- Purpose: spreads and colours the light of the LEDs behind a panel's windows, so that numerals and lamps look even and blue.
- Datum: centre of the round panel, x to the right, y up.
- Windows to cover: they lie between x = −31.8 and 33.1, and between y = 7.8 and 43.
- Above: a black self-adhesive film with the windows cut in it. It lies flat on this part and holds it.
- Below: a black plastic deck, 1.8 mm thick, with light tunnels up to the windows. The deck can be recessed, but the film must still lie flat across it.
- Key areas start at y = −1.5 and must stay free.
- No load; indoors, next to warm electronics.
- 30,000 a year.

One sheet under all the windows is cheaper to place than a piece for each, and gives every lamp the same colour. I use blue polycarbonate film of a milky, diffusing grade, cut on a steel-rule die. A clear blue film would colour the light but leave each LED showing as a bright spot.

The sheet is 70 × 40 mm, from x = −34 to 36 and y = 5.5 to 45.5. That overlaps the outermost windows by at least 2 mm, so a slightly shifted sheet still shows no bare edge. It also ends 7 mm above the nearest key.

At 0.5 mm thick it sinks flush into the deck and leaves 1.3 mm of deck below. The adhesive film then lies flat over both and holds the sheet without glue of its own. The corners are rounded to 2 mm.

CAD program (CadQuery, mm):

```python
"""Diffuser."""

import cadquery as cq

DIFFUSER_T = 0.5
DIFFUSER_X, DIFFUSER_Y = (-34, 36), (5.5, 45.5)

result = (
    cq.Workplane("XY")
    .center(sum(DIFFUSER_X) / 2, sum(DIFFUSER_Y) / 2)
    .rect(DIFFUSER_X[1] - DIFFUSER_X[0], DIFFUSER_Y[1] - DIFFUSER_Y[0])
    .extrude(DIFFUSER_T)
    .edges("|Z")
    .fillet(2)
)
```
